A spray drone carries its flight electronics in the middle of its body, under a canopy. This part holds three of the units over an open well. The datum is the centre of the four mounting posts, at the level of their tops.

- Posts: at x ±58, y ±34 mm, each with an M3 insert.
- Units, fixed on top with foam tape: flight controller 48 × 73 mm in the centre, 87 g; power module 36 × 54 mm at x −45, 45 g; receiver 36 × 52 mm at x +45, 25 g.
- Room: x within ±75 mm, where screw heads stand up; y within ±48 mm, where cables rise. Ribs lie 1 mm below the post tops.
- The flight controller holds the gyroscopes, so the support must be stiff.
- Damp air; rotor vibration.
- 4,000 a year.

Nothing may hang below the posts, and all three units want a level face, so a flat plate is enough. I cut it by laser from 5052-H32 sheet, which needs no tool of its own, then deburr and anodise it against damp.

The plate is 132 × 80 mm. That carries the outer units with 3 mm to spare at each end and stays clear of the screw heads and cables. Four 3.4 mm holes take the M3 screws, and the corners are rounded to 7 mm.

Stiffness sets the thickness. Across the 116 mm between posts, the 1.5 N of electronics bends a 2 mm plate by about 0.013 mm, even if it all sits in the middle. A 1 mm plate would bend eight times as far under the gyroscopes.

The part in FreeCAD (millimetres):

```python
"""Avionics tray."""

import FreeCAD as App
import Part
from FreeCAD import Vector

TRAY_HOLES = [(x, y) for x in (-58, 58) for y in (-34, 34)]
SHEET = 2

tray = Part.makeBox(132, 80, SHEET, Vector(-66, -40, 0))
corners = [e for e in tray.Edges if e.BoundBox.ZLength > SHEET / 2]
tray = tray.makeFillet(7, corners)

holes = [Part.makeCylinder(3.4 / 2, SHEET, Vector(x, y, 0)) for x, y in TRAY_HOLES]
tray = tray.cut(holes)

result = tray
Part.show(result)
```
